A flat aluminium cover, 3 mm thick and about 3 kg, closes the top of a mobile robot's welded steel frame. It lies on two square-tube rails, and is held down beside them at four points. Design the piece that gives one of these points its thread.

- Datum: the rail's upright outer face and its top face.
- The cover's M5 screw stands 15 mm out from the outer face. It reaches 5 mm below the cover.
- The cover must lie flat on the rail and on this piece together.
- Load: the cover's weight and rattle on rough floors.
- The cover comes off for service, so the thread is used again and again.
- Indoors, dry.
- 400 a year.

The job is one durable thread beside a rail, level with its top. A 30 mm square of 6 mm S235 plate, laser cut and welded to the rail by one edge, does it. The square puts its centre 15 mm from the rail, where the screw has to be, and it fits any way round, so the welder cannot turn it wrongly. The bead runs along the underside only, as one on top would hold the cover up.

The screw uses 5 mm of thread, one full diameter. The 6 mm plate holds all of that, where thin sheet would need a separate nut. The M5 hole goes right through, and is tapped after welding so that heat and spatter do not spoil it. With 12.5 mm of steel between thread and edge, the weld stays well away from the hole.

The model, in CadQuery:

```python
"""Cover tab. The origin is the middle of its underside: 15 out from the rail's outer face, and 6 below the rail's top."""

import cadquery as cq

TAB, TAB_T = 30, 6

result = (
    cq.Workplane("XY")
    .rect(TAB, TAB)
    .circle(5 / 2)
    .extrude(TAB_T)
)
```
